An air cylinder pushes this pin down through an eye to couple a cassette, and draws it back to let go. It slides in a reamed 25 mm bore, 90 mm long, in a block that stands on a 19 mm plate with a 27 mm hole. The eye is 12.7 mm thick, starts 3 mm below the plate, and is 27 mm long in the direction of pull. The cylinder sits on the block. Its rod has an M12 thread 16 mm long, whose shoulder stands 5 mm below the block's top when drawn back, and its stroke is 25 mm. Drawn back, the pin mustn't stand out below the plate. The eye pulls sideways with up to 14 kN, when an overrun is stopped. Two per machine make 120 a year.

From the rod's shoulder to the plate's underside there are 90 - 5 + 19 = 104 mm, and that is the pin's length. Pushed out by 25 mm, it passes the eye by about 9 mm, and 60 mm still sit in the block to guide it.

I turn it from C45 to 24.94 mm, which slides in the reamed bore with little play. The eye's middle lies about 28 mm below the block, so 14 kN bends the pin with about 400 N m, or 260 MPa, which C45 bears. A long chamfer, 3 mm on the radius over 4 mm, finds the eye when the cassette stands slightly off. The other end has an M12 thread 20 mm deep for the rod. The pin is oiled, as a coating would alter the fit.

CAD program (FreeCAD, mm):

```python
"""Latch pin, drawn upside down: the end against the rod's shoulder lies on z = 0, and the tip that enters the eye points up."""

import FreeCAD as App
import Part
from FreeCAD import Vector

PITCH = {3: 0.5, 4: 0.7, 5: 0.8, 6: 1, 8: 1.25, 10: 1.5, 12: 1.75, 14: 2, 16: 2, 20: 2.5, 24: 3}  # ISO 261
POINT = 0.3  # a drill's point, in diameters
LATCH_PIN = 25
LATCH_PIN_L = 104


def tap(shape, d, depth):
    """A blind thread, drilled three pitches deeper."""
    core, deep = round(d - PITCH[d], 1), depth + 3 * PITCH[d]
    shape = shape.cut(Part.makeCylinder(d / 2, depth))
    shape = shape.cut(Part.makeCylinder(core / 2, deep))
    return shape.cut(Part.makeCone(core / 2, 0, POINT * core, Vector(0, 0, deep)))


def latch_pin_profile():
    r = LATCH_PIN / 2 - 0.03
    return [(0, 0), (r - 0.5, 0), (r, 0.5), (r, LATCH_PIN_L - 4), (r - 3, LATCH_PIN_L), (0, LATCH_PIN_L)]


profile = [Vector(x, 0, z) for x, z in latch_pin_profile()]
face = Part.Face(Part.makePolygon(profile + profile[:1]))
piece = face.revolve(Vector(0, 0, 0), Vector(0, 0, 1), 360)
piece = tap(piece, 12, 20)

result = piece
Part.show(result)
```
